Behind the rear wall of a bench instrument, the electrics need a floor and a back. Measure x from that wall's rear face, y from the middle, z from the bench. The wall's underside, at z 25 and 279 wide, takes M5 screws at x -8, y ±45 and ±128; its 6 mm drip hole at x -11.5, y 0 stays open. A beam ends at x 313 with M4 threads at y -4 and 44, z 191, and must not be pulled sideways. Covers lie at y ±178.5 and z 203.5 and reach x 316; M4 screws enter at y -178.5, x 104 and 261, z 36.5. A panel at y 177 is screwed up from below at x 20, 115 and 175, y 165. Two M8 feet sit at x 219, y ±159. It carries 2 kg of boxes: a servo drive (M4, 110 x 24, round x 75, y -114), a power supply (M3, 105 x 77, round x 245, y -90), a control board (M3, 100 x 110, round x 250, y 28), a line filter and a brake resistor (M4, 72 apart along x, round x 240, y 116 and x 65, y -68) and, on the back, a computer (M4, 76 x 44, round y 120, z 125). M4 screws hold a fan bracket at x 125 and 185, y -163, and a splash guard at x 35, y 77 and x 91, y 132; the guard is bedded in sealant and walls the valves off along y 88 and x 80. Four M4 studs take earth leads, at x 187, y 132 and 152, at x 57, y -156 and at x 290, y -158. Cooling air leaves behind, valve leaks below x 39, y 122. 120 a year.

One folded sheet can be floor, back and sides at once. I take 2 mm galvanised steel, laser cut, with the back and two side lips bent up. The lips, 23 mm high, stiffen the floor between the wall and the feet, and the right one takes the cover's screws in clinch nuts.

In front the floor narrows to a tongue 276 wide that fits under the wall, with a notch round the drip hole. The back fills the covers' outline with 0.3 mm to spare at each side. Its two holes for the beam are 5.5 mm for M4 screws, so tightening them doesn't drag the beam off line.

Two columns of ten slots, 50 x 3, let the air out: about 2,960 mm². Under the valves, five slots of 64 x 4 drain a leak. They end at y 148 and the floor is level, so what drips beside them is kept from the boxes only by the splash guard and its sealant. All other holes are round and cut in the flat, so each box is placed without marking out.

The model, in build123d:

```python
"""Tray. Here x runs from the front wall's face, so the rear wall's rear face, the brief's x 0, lies at x 205; y and z are as in the brief."""

from build123d import *

HALF_W = 180
BOTTOM = 23
SHEET = 1.5
INNER = HALF_W - SHEET
VENT_X = 360
VENT_Z = 113.5
TRAY_SCREWS = [(309, 36.5), (466, 36.5)]  # x, z on the right
FOOT_Y = 159
FOOT_X = (25.5, 179.5, 424)
WALL_T = 16
REAR_X = 189
WALL_TOP = 203.3
REAR_BACK = REAR_X + WALL_T
WEEP_D = 6
WEEP_IN = 4.5
BEAM_Z = 186
BEAM_T = 10
BEAM_SCREW_Y = (-4, 44)
PANEL_Y = INNER - SHEET
PANEL_FEET = [(x, 165) for x in (225, 320, 380)]
TRAY_T, TRAY_LIP, TRAY_END = 2, 46, 520
BACK_X = TRAY_END - TRAY_T
TRAY_TONGUE, TRAY_BOLTS = 138, [(REAR_X + WALL_T / 2, y) for y in (-128, -45, 45, 128)]  # its floor is screwed up against the rear wall
GUARD_X = 285
GUARD_Y = 88
GUARD_FEET = [(240, GUARD_Y - 11), (GUARD_X + 11, 132)]
LEAK_AT, LEAK_SLOT, LEAK_PITCH, LEAK_SLOTS = (244, 122), (64, 4), 12, 5
DRIVE_AT = (280, -114)
DRIVE_FEET = [(x, y) for x in (-55, 55) for y in (-12, 12)]
SUPPLY_AT, SUPPLY_FEET = (450, -90), [(x, y) for x in (-52.5, 52.5) for y in (-38.5, 38.5)]
FILTER_AT, RESISTOR_AT, EAR_FEET = (445, 116), (270, -68), [(-36, 0), (36, 0)]
COMPUTER_AT, COMPUTER_FEET = (120, 125), [(y, z) for y in (-38, 38) for z in (-22, 22)]
EARTH_STUDS = {"inlet": (392, 132), "panel": (392, 152), "front cover": (262, -156), "rear cover": (495, -158)}  # on the tray, one for each lead
FAN_Y = -150
FAN_FEET = [(VENT_X + x, FAN_Y - 13) for x in (-30, 30)]
BOARD_AT = (455, 28)
BOARD_HOLES = [(x, y) for x in (-50, 50) for y in (-55, 55)]
CLEAR = {2: 2.4, 2.5: 2.9, 3: 3.4, 4: 4.5, 5: 5.5, 6: 6.6, 8: 9}
CLINCH_HOLE = {3: 4.2, 4: 5.4}
CUT = Mode.SUBTRACT


def span(u, v, r=0, mode=Mode.ADD):
    """A rectangle between pairs of coordinates, with corners of radius r."""
    with Locations((sum(u) / 2, sum(v) / 2)):
        sizes = abs(u[1] - u[0]), abs(v[1] - v[0])
        RectangleRounded(*sizes, r, mode=mode) if r else Rectangle(*sizes, mode=mode)


def outline(corners, mode=Mode.ADD):
    """A polygon of (u, v) or (u, v, radius) corners."""
    face = Face(Wire.make_polygon([(c[0], c[1], 0) for c in corners]))
    for u, v, r in [c for c in corners if len(c) == 3]:
        face = face.fillet_2d(r, [face.vertices().sort_by_distance((u, v, 0))[0]])
    add(face if face.normal_at().Z > 0 else -face, mode=mode)


def folded(outside, t=SHEET):
    """The section of a sheet bent square at each corner of its outside line; the metal lies to the left."""
    points = [Vector(p) for p in outside]
    lefts = [(b - a).normalized().rotate(Axis.Z, 90) * t for a, b in zip(points, points[1:])]
    inside = [p + a + b for p, a, b in zip(points, [Vector(), *lefts], [*lefts, Vector()])]
    bent = lambda line, r: [(p.X, p.Y, r) if 0 < k < len(line) - 1 else (p.X, p.Y) for k, p in enumerate(line)]
    outline(bent(points, 2 * t) + bent(inside, t)[::-1])


def both(a):
    return (-a, a)


def around(at, spots):
    return [(at[0] + a, at[1] + b) for a, b in spots]


UNDER_M4 = around(DRIVE_AT, DRIVE_FEET) + FAN_FEET + GUARD_FEET  # screwed from below the tray
EAR_NUTS = around(FILTER_AT, EAR_FEET) + around(RESISTOR_AT, EAR_FEET)
REAR_FEET = [(FOOT_X[2], y) for y in both(FOOT_Y)]
BACK_SCREWS = [(y, BEAM_Z + BEAM_T / 2) for y in BEAM_SCREW_Y] + around(COMPUTER_AT, COMPUTER_FEET)

zone = 2 * TRAY_T
x0, x1, y0, y1 = REAR_BACK + 0.2, TRAY_END - zone, zone - INNER, PANEL_Y - zone
with BuildPart() as tray:
    with BuildSketch(Plane.XZ.offset(-y0)):  # floor and back
        folded([(x0, BOTTOM), (TRAY_END, BOTTOM), (TRAY_END, WALL_TOP)], TRAY_T)
    extrude(amount=y0 - y1)
    with BuildSketch(Plane.YZ.offset(x0)):  # side lips
        folded([(-INNER, TRAY_LIP), (-INNER, BOTTOM), (PANEL_Y, BOTTOM), (PANEL_Y, TRAY_LIP)], TRAY_T)
    extrude(amount=x1 - x0)
    with BuildSketch(Plane.YZ.offset(BACK_X)):  # the back fills the cover
        outline([(0.3 - INNER, TRAY_LIP + 2), (INNER - 0.3, TRAY_LIP + 2), (INNER - 0.3, WALL_TOP, 2), (0.3 - INNER, WALL_TOP, 2)])
    extrude(amount=TRAY_T)
    with BuildSketch(Plane.XY.offset(BOTTOM)):  # the tongue under the rear wall, notched at its weep hole
        span((REAR_X + 0.2, x0 + 10), both(TRAY_TONGUE), 3)
        span((REAR_X - 10, REAR_X + 2 * WEEP_IN + 2), both(WEEP_D), 3, CUT)
    extrude(amount=TRAY_T)
    with BuildSketch(Plane.XY.offset(BOTTOM)):
        with Locations(LEAK_AT), GridLocations(0, LEAK_PITCH, 1, LEAK_SLOTS):  # a leak at the valves leaves here
            SlotOverall(*LEAK_SLOT)
        for spots, d in ((TRAY_BOLTS, CLEAR[5]), (PANEL_FEET, CLINCH_HOLE[4]), (UNDER_M4, CLEAR[4]), (around(SUPPLY_AT, SUPPLY_FEET), CLEAR[3]), (around(BOARD_AT, BOARD_HOLES), CLINCH_HOLE[3]), ([*EAR_NUTS, *EARTH_STUDS.values()], 4), (REAR_FEET, CLEAR[8])):
            with Locations(*spots):
                Circle(d / 2)
    extrude(amount=TRAY_T, mode=CUT)
    with BuildSketch(Plane.YZ.offset(BACK_X)):
        with Locations(*BACK_SCREWS[:2]):  # wide, so that the back doesn't pull the beam aside
            Circle(CLEAR[5] / 2)
        with Locations(*BACK_SCREWS[2:]):
            Circle(CLEAR[4] / 2)
        with Locations((-70, VENT_Z)), GridLocations(56, 8, 2, 10):  # the cooling air leaves here
            SlotOverall(50, 3)
    extrude(amount=TRAY_T, mode=CUT)
    with BuildSketch(Plane.XZ.offset(INNER)), Locations(*TRAY_SCREWS):
        Circle(CLINCH_HOLE[4] / 2)
    extrude(amount=-TRAY_T, mode=CUT)

result = tray.part
```
